- Closes the outer end of a rover's wheel drum and carries the internal gear that drives it. It must keep grease in and sand out when the wheel is off.
- Datum: the drum's end face; depths run inward.
- Drum: 135 mm outside; bore 126.6 mm to a depth of 10, then a cone to 125.2 mm at 12 and on to 29. Twelve radial 4.2 mm holes for M4 screws, 30° apart, at a depth of 6. An outer cap shares six of them.
- Gear: 100 mm outside, 15 mm wide, outer face at a depth of 10, six M4 threads on a 45 mm radius. It must run true to the drum.
- A fixed bearing bridge reaches to a depth of 1.5, within 35 mm of the axis.
- The pinion in the gear reaches to a depth of 9.5, within 39 mm of the axis.
- The cap's inner face lies 3 mm outside the datum.
- Torque: 25 N m at the peak.
- 12 a year.

The gear must run true to the drum, so its seat and the pilot that centres the cover are turned in one setting, from 6061.

The gear sits 4 mm deep in a 100.06 mm seat, and six countersunk screws hold it from outside. They go in with thread locker, which also seals their holes. The pilot is 126.54 mm in the 126.6 mm bore. Twelve radial M4 threads, 9.5 mm deep, meet the drum's holes; as cross pins they share 25 / 0.0633 = 395 N.

The O-ring groove lies inboard of these holes, in the narrower bore. The ring passes the holes' edges in the wide bore without rubbing, and the cone then squeezes it. The groove is 122.9 mm across, which leaves 1.15 mm for a 1.5 mm cord.

An 80 mm recess clears the pinion's teeth by 1 mm at the side, and the bridge by 5 mm at the side and 1.5 mm at its top. That leaves a 2.5 mm end wall, which stands on the drum's face and stays 0.5 mm off the cap.

CAD program (CadQuery, mm):

```python
"""Gear cover. Carries the ring gear and closes the drum, so that the gears stay shut in when cap and wheel come off.

z runs outward along the axis, and the drum's end face lies at z = 168."""

import cadquery as cq

CLOSE_M4 = 4.2
CAP_SINK_D = 9.2
BEARING_OD = 125
RELIEF_D = BEARING_OD + 0.2
MOUTH_D = 126.6
DRUM_D = 135
DRUM_Z = (45, 168)
CAP_SCREW_Z = 162
CAP_RING_Z = 153
CAP_GROOVE_D = 122.9
COVER_Z, COVER_BORE, COVER_SKIRT_BORE, COVER_SCREW_TURN = (150, 170.5), 80, 114, 30
GEAR_D, GEAR_W, GEAR_Z, GEAR_BOLT_R, GEAR_SEAT, GEAR_TURN = 100, 15, 143, 45, 4, 25
COVER_THREAD = 9.5

(z0, z1), end, back, seat, skirt, groove = COVER_Z, DRUM_Z[1], GEAR_Z + GEAR_W, GEAR_D / 2 + 0.03, COVER_SKIRT_BORE / 2, CAP_GROOVE_D / 2
r, pilot, plug = DRUM_D / 2 - 0.2, MOUTH_D / 2 - 0.03, RELIEF_D / 2 - 0.06

# half a section, (radius, z), to revolve about z
section = [
    (0, end), (COVER_BORE / 2, end), (COVER_BORE / 2, back), (seat, back), (seat, back - GEAR_SEAT + 0.5), (seat + 0.5, back - GEAR_SEAT),
    (skirt, back - GEAR_SEAT), (skirt, z0), (plug - 0.5, z0), (plug, z0 + 1),
    (plug, CAP_RING_Z - 1), (groove, CAP_RING_Z - 1), (groove, CAP_RING_Z + 1), (plug, CAP_RING_Z + 1),  # groove for a 1.5 cord
    (plug, CAP_RING_Z + 4.5), (pilot, CAP_RING_Z + 5.5), (pilot, end), (r, end), (r, z1 - 0.5), (r - 0.5, z1), (0, z1),
]

part = (
    cq.Workplane("XZ")
    .polyline(section)
    .close()
    .revolve(360, (0, 0, 0), (0, 1, 0))
    .faces(">Z")
    .workplane(origin=(0, 0, z1))
    .polarArray(GEAR_BOLT_R, GEAR_TURN, 360, 6)
    .cskHole(CLOSE_M4, CAP_SINK_D, 90, depth=z1 - back)
)

thread = cq.Workplane("YZ", origin=(MOUTH_D / 2, 0, CAP_SCREW_Z)).circle(2).extrude(-COVER_THREAD)
for angle in range(0, 360, COVER_SCREW_TURN):
    part = part.cut(thread.rotate((0, 0, 0), (0, 0, 1), angle))

result = part
```
